Upper half of the clamp that holds a snake arm's root tube on its drum. The lower half exists. Datum: the tube's axis, and the lower half's rear end; mm.
- Tube: 50 outside, thin-walled aluminium (1.1 under the clamp), painted. It must not be dented, and must come out for service.
- Lower half: 74 wide, 48 long, its top face 0.5 below the axis. M5 threads, 12 deep, at ±31 across, 10 and 38 from the rear end.
- A printed hood rests on top of this part, 31 above the axis, and needs two M3 threads at ±18 across, 8 from the rear end.
- The arm bends the tube with up to 55 N m.
- Screws must be reached from above, before the hood goes on.
- Indoors; five a year.

A thin tube wants even pressure, so the cap is a solid block with a full half bore of 25 mm radius over the whole 48 mm length, not a strap. I mill it from 6061, the tube's own kind of metal.

Its underside stops 0.5 mm above the axis. With the lower half that leaves a 1 mm gap, so the screws clamp the tube before the halves can meet.

The screws are 28 mm apart along the tube: 55/0.028 = 2 kN on one pair, or 1 kN a screw, well below an M5's clamping force. Their heads sit in 9 mm counterbores on ears 11.5 mm thick, so M5 × 20 screws reach 7.5 mm into the lower half and nothing stands in the hood's way.

Tighten these screws to 2 N m only, with removable thread locker. All their force crosses the gap through the tube's two walls, 2 × 48 × 1.1 = 106 mm². Four class 8.8 screws at their full 7 kN would put 265 MPa on them, about where 6061-T6 yields, and crush the tube. 2 N m gives about 2 kN a screw, twice what the arm asks, and 76 MPa in the tube.

The flat top lies at 31 mm, 6 mm above the tube. At ±18 mm the block is nearly 14 mm deep, enough for blind M3 threads that cannot reach the tube.

The part in CadQuery (millimetres):

```python
"""Root cap."""

import cadquery as cq

THREAD = {2: 0.4, 3: 0.5, 4: 0.7, 5: 0.8, 6: 1.0, 8: 1.25, 10: 1.5, 12: 1.75, 20: 1.5}
CLEAR = {2: 2.2, 3: 3.4, 4: 4.5, 5: 5.5, 6: 6.6, 8: 9}
ARM_D = 50
SADDLE_L = 48
SADDLE_HALF = 37
CLAMP_GAP = 1
ROOT_CAP_TOP = 31
CLAMP_SCREW_X = 31
CLAMP_SCREW_Z = (10, 38)


def tapped(body, points, d, depth):
    """A blind thread, drilled three pitches deeper."""
    drill = round(d - THREAD[d] + 0.01, 1)
    return body.pushPoints(points).hole(d, depth).pushPoints(points).hole(drill, depth + 3 * THREAD[d])


ROOT_CAP_EAR = 12

part = (
    cq.Workplane("XY")
    .center(0, (ROOT_CAP_TOP + CLAMP_GAP / 2) / 2)
    .rect(2 * SADDLE_HALF, ROOT_CAP_TOP - CLAMP_GAP / 2)
    .extrude(SADDLE_L)
    .edges("|Z and >Y")
    .chamfer(1)
    .cut(cq.Workplane("XY").circle(ARM_D / 2).extrude(SADDLE_L))
)

# the top face, with local x along z and local y along x
part = (
    part.copyWorkplane(cq.Workplane("ZX", origin=(0, ROOT_CAP_TOP, 0)))
    .pushPoints([(z, s * CLAMP_SCREW_X) for s in (-1, 1) for z in CLAMP_SCREW_Z])
    .cboreHole(CLEAR[5], 9, ROOT_CAP_TOP - ROOT_CAP_EAR)
)
part = tapped(part, [(8, s * 18) for s in (-1, 1)], 3, 7)

result = part
```
